Four pivots in each robot turn on a pair of opposed taper roller bearings, and this part sets the distance between their inner rings, and so their preload; 1,200 are needed a year. The inner rings have a 40 mm bore, their facing ends lie nominally 42 mm apart, and nothing that touches them may be wider than 46 mm, or it rubs on the cages. The bearings vary in height by about 0.3 mm each, the housing between them is bored to 60 mm, the 40 mm pin goes in only after both bearings are in place, and the finished joint clamps the part endwise with up to 40 kN.

No fixed length gives the right preload when each bearing varies by 0.3 mm. So the spacer is a plain steel ring, turned first and then ground to the length measured on its own pair. The nominal length is 42 mm.

The ends are 46 mm across, the most that clears the cages. The bore is 40.2 mm, so the pin slides through. With all edges broken by 0.5 mm, each end face keeps about 260 mm² under the clamp, or 40,000 / 260 = 154 MPa, which C45 takes without settling.

Until the pin arrives, nothing would hold the ring in line with the bearings. A collar 8 mm wide and 59 mm across rests in the 60 mm housing bore and keeps it near the centre. The collar sits at mid-length, clear of both cages, so either end can go in first.

CAD program (build123d, mm):

```python
"""Fork cone spacer."""

from collections import namedtuple
from build123d import *

LEAD_IN = 1
Taper = namedtuple("Taper", "bore od t b cup roller count angle lean apex s shoulder abutment land seal half")
FORK_BEARING = Taper(40, 68, 19, 19, 14.5, 6.6, 22, 13.86, 12.36, -114.3, 126.2, 60, 46, 50, 8, 50)  # 32008
SEAL_SINK = 1
SEAL_GAP = 1
SPACER_COLLAR = 8


def cone_back(b):
    return b.half - SEAL_SINK - b.seal - SEAL_GAP


def section(outside, inside=(), edge=LEAD_IN):
    """Half the section of a turned piece: steps (diameter, from z, to z) outside and inside, both rising, with its outer corners chamfered."""
    run = [(d / 2, z) for d, *ends in outside for z in ends] + [(d / 2, z) for d, *ends in reversed(inside or [(0, outside[0][1], outside[-1][2])]) for z in reversed(ends)]
    points = []
    for k, here in enumerate(Vector(p) for p in run):
        come, go = here - Vector(run[k - 1]), Vector(run[(k + 1) % len(run)]) - here
        size = min(edge, come.length / 3, go.length / 3)
        points += [here - come.normalized() * size, here + go.normalized() * size] if size > 0.1 and here.X and come.cross(go).Z > 0 else [here]
    return Plane.XZ * Face(Wire.make_polygon(points))


b = FORK_BEARING
collar = SPACER_COLLAR

reach = cone_back(b) - b.b
outside = [(b.abutment, -reach, -collar / 2), (b.shoulder - 1, -collar / 2, collar / 2), (b.abutment, collar / 2, reach)]
with BuildPart() as spacer:
    revolve(section(outside, [(b.bore + 0.2, -reach, reach)], 0.5))

result = spacer.part
```
